- Joins a robot's 1 mm sheet-steel base cover to its frame, at six points inside the cover.
- Datum: the cover's inner face. The frame's face stands square to it, and has an M5 nut centred 12.5 mm from the datum.
- The cover must show no screw on its outside at these points, and must come off with a hand tool.
- A kick can put 60 N on one point, along the cover's wall.
- Mopped floors.
- 1,800 a year.

A small angle does this: one leg is spot-welded inside the cover, the other is screwed to the frame. Spot welds leave the outside free of screw heads.

I make it of DC01 sheet, like the cover, laser-cut and bent once. At 1.5 mm it is stiffer than the 1 mm cover and still spot-welds to it. Both legs are 25 mm long and 25 mm wide, which gives the electrodes a flat area beside the bend. Bare DC01 rusts where floors are mopped, so the angles are welded on first and then painted with the cover.

The 5.5 mm hole is 12.5 mm from the cover, in the middle of its leg. An M5 cap head of 8.5 mm then stays 5 mm clear of the bend. With 60 N at that lever the bend sees 0.75 N m, about 80 MPa. The angle is symmetrical, so all six are the same piece.

The model, in FreeCAD:

```python
"""Cover tab. The leg along z is spot welded to the cover."""

import math

import FreeCAD as App
import Part
from FreeCAD import Vector

CLEAR = {3: 3.4, 4: 4.5, 5: 5.5, 6: 6.6, 8: 9}  # clearance holes
TAB, TAB_T = 25, 1.5  # angles inside the base cover


def folded(size, t, r, width):
    """A bent strip with two equal legs, along x and z, from its outer size and its inner radius."""
    y = -width / 2
    c = r + t  # centre of the bend, and its outer radius
    outer = c - c * math.cos(math.pi / 4)
    inner = c - r * math.cos(math.pi / 4)
    section = Part.Wire([
        Part.LineSegment(Vector(0, y, size), Vector(0, y, c)).toShape(),
        Part.Arc(Vector(0, y, c), Vector(outer, y, outer), Vector(c, y, 0)).toShape(),
        Part.LineSegment(Vector(c, y, 0), Vector(size, y, 0)).toShape(),
        Part.LineSegment(Vector(size, y, 0), Vector(size, y, t)).toShape(),
        Part.LineSegment(Vector(size, y, t), Vector(c, y, t)).toShape(),
        Part.Arc(Vector(c, y, t), Vector(inner, y, inner), Vector(t, y, c)).toShape(),
        Part.LineSegment(Vector(t, y, c), Vector(t, y, size)).toShape(),
        Part.LineSegment(Vector(t, y, size), Vector(0, y, size)).toShape(),
    ])
    return Part.Face(section).extrude(Vector(0, width, 0))


tab = folded(TAB, TAB_T, TAB_T, TAB)
hole = Part.makeCylinder(CLEAR[5] / 2, TAB_T + 2, Vector(TAB / 2, 0, -1))

result = tab.cut(hole)
Part.show(result)
```
